- Fixes a microscope's coarse knob to the tube that joins left and right knobs. The same part serves both sides; on the left it also carries the fine-focus gears.
- Datum: a shoulder on the tube, 7.5 mm across on the left and 10 mm on the right. A 7 mm knurled seat runs from it to 4 mm, where a circlip sits on the right side.
- Knob: its inner end face is 17 mm out, and its inside is 39 mm wide beside the seat.
- Gears, left only: three axes 9.4 mm from the tube's, at 0°, 60° and 120°. Two have 2 mm pivots ending 1.35 mm from the shoulder; the third has a 5.3 mm journal that passes through. Their wheels reach 7.7 mm from their axes and start 4.3 mm out.
- Right only: a wave washer, 20.4 x 28 mm, presses on the inner face with 50 N.
- A forced knob brings about 750 N mm (estimate).
- 40,000 a year, greased.

At 40,000 a year, a plate with three posts is cheapest as one zinc die casting. Zinc fills small posts well, and only the holes need machining. These are reamed in one jig, because the gears' centres depend on them.

The plate is 36 mm across and 4 mm thick, which just fills the seat between shoulder and circlip. Its centre hole is 6.97 mm, a 0.03 mm press on the tube. The gear holes are 2.1, 2.1 and 5.4 mm, each 0.1 mm over its journal.

The gears take up one half of the circle, so the posts stand in the other, at 180°, 240° and 300° and 12.5 mm out. There they clear the wheels by 0.8 mm. They are 13 mm high and tapped M2.5, and the knob screws down on them.

The posts stand to one side, so they share the torque of a forced knob unequally. Their common centre is 8.3 mm out; the outer two are 11 mm from it and the middle one 4.2 mm. Each outer post takes 750 x 11 / (2 x 11² + 4.2²) = 32 N. At its 5.6 mm root that gives 32 x 13 / (π x 5.6³ / 32) = 24 MPa, which is little for zinc.

CAD program (build123d, mm):

```python
"""Gear carrier. The z axis is the tube's and points out toward the knob; the tube's shoulder is at z = 27."""

from math import cos, radians, sin, tan
from build123d import *

def tand(angle):
    return tan(radians(angle))


def polar(r, angle, *z):
    return (r * cos(radians(angle)), r * sin(radians(angle)), *z)


PRESS = 0.03  # the seats of bushes, carriers, gears and knobs are knurled on the lathe, and drawn plain
STEP_DOWN = 0.5  # a knurled seat is this much thinner than its journal: it passes the bearing, and its shoulder ends the pressing
FINE_MODULE = 0.4
SMALL = 10
LARGE = 37
GEAR_ORBIT = FINE_MODULE * (SMALL + LARGE) / 2
GEAR_PINS, CARRIER_POSTS = [polar(GEAR_ORBIT, a) for a in (0, 60, 120)], [polar(12.5, a) for a in (180, 240, 300)]
CARRIER = (27, 31)
KNOB_IN = 44
ADD = Mode.ADD
CUT = Mode.SUBTRACT
DOWN = (0, 0, -1)
COARSE_PITCH = {1.6: 0.35, 2: 0.4, 2.5: 0.45, 3: 0.5, 4: 0.7, 5: 0.8}


def outline(corners):
    """A sketch through corners (u, v) or (u, v, radius)."""
    clockwise = sum((b[0] - a[0]) * (b[1] + a[1]) for a, b in zip(corners, [*corners[1:], corners[0]])) > 0
    with BuildSketch() as sketch:
        Polygon(*[c[:2] for c in corners[::-1 if clockwise else 1]], align=None)
        for u, v, *r in corners:
            if r and r[0]:
                fillet(sketch.vertices().sort_by_distance((u, v, 0))[0], r[0])
    return sketch.face()


def section(profile, on):
    """Corners (diameter, z) or (diameter, z, radius), as a sketch beside the plane's normal."""
    return on.location * Plane.XZ.location * outline([(d / 2, *rest) for d, *rest in profile])


def boss(spots, d, start, end, draft=0, on=Plane.XY, mode=ADD):
    """Round bosses or cored holes of diameter d at start, which narrow by draft toward end."""
    pin = Solid.revolve(section([(0, start), (d, start), (d - 2 * abs(end - start) * tand(draft), end), (0, end)], Plane.XY), 360, Axis.Z)
    add([on.location * Pos(u, v) * pin for u, v in spots], mode=mode)


def hole(d, at, along, depth, **more):
    return {"at": [round(v, 3) for v in Vector(at)], "along": list(Vector(along)), "d": d, "depth": depth, **more}


def tapped(m, at, along, depth):
    return hole(round(m - COARSE_PITCH[m], 2), at, along, round(depth + 2 * COARSE_PITCH[m] + 0.3 * m, 1), tap=m, tap_depth=depth)


def reamed(d, at, along, depth):
    return hole(round(d - 0.2, 1), at, along, depth, ream=d)


def drill(holes):
    """Cuts holes; depth runs to the drill's point."""
    tools = []
    for h in holes:
        d, depth = h.get("ream", h["d"]), h["depth"]
        mouth, sink = h.get("tap", d), h.get("countersink")
        top = [(sink, -1), (sink, 0), (mouth, (sink - mouth) / 2)] if sink else [(mouth, -1)]
        thread = [(mouth, h["tap_depth"]), (d, h["tap_depth"])] if "tap" in h else []
        profile = [(0, -1), *top, *thread, (d, depth - (0 if "flat" in h else 0.3 * d)), (0, depth)]
        tools.append(Solid.revolve(section(profile, Plane(h["at"], z_dir=h["along"])), 360, Axis(h["at"], h["along"])))
    add(tools, mode=CUT)


CARRIER_SEAT = 7.5 - STEP_DOWN
CARRIER_HOLES = [*[reamed(d, (x, y, CARRIER[1]), DOWN, 8) for d, (x, y) in zip((CARRIER_SEAT - PRESS, 2.1, 2.1, 5.4), [(0, 0), *GEAR_PINS])],
                 *[tapped(2.5, (x, y, KNOB_IN), DOWN, 6.5) for x, y in CARRIER_POSTS]]


def carrier_casting():
    with BuildPart() as carrier:
        boss([(0, 0)], 36, *CARRIER, 2)
        boss(CARRIER_POSTS, 5.6, CARRIER[1], KNOB_IN, 1)
    return carrier.part


with BuildPart() as carrier:
    add(carrier_casting())
    drill(CARRIER_HOLES)

result = carrier.part
```
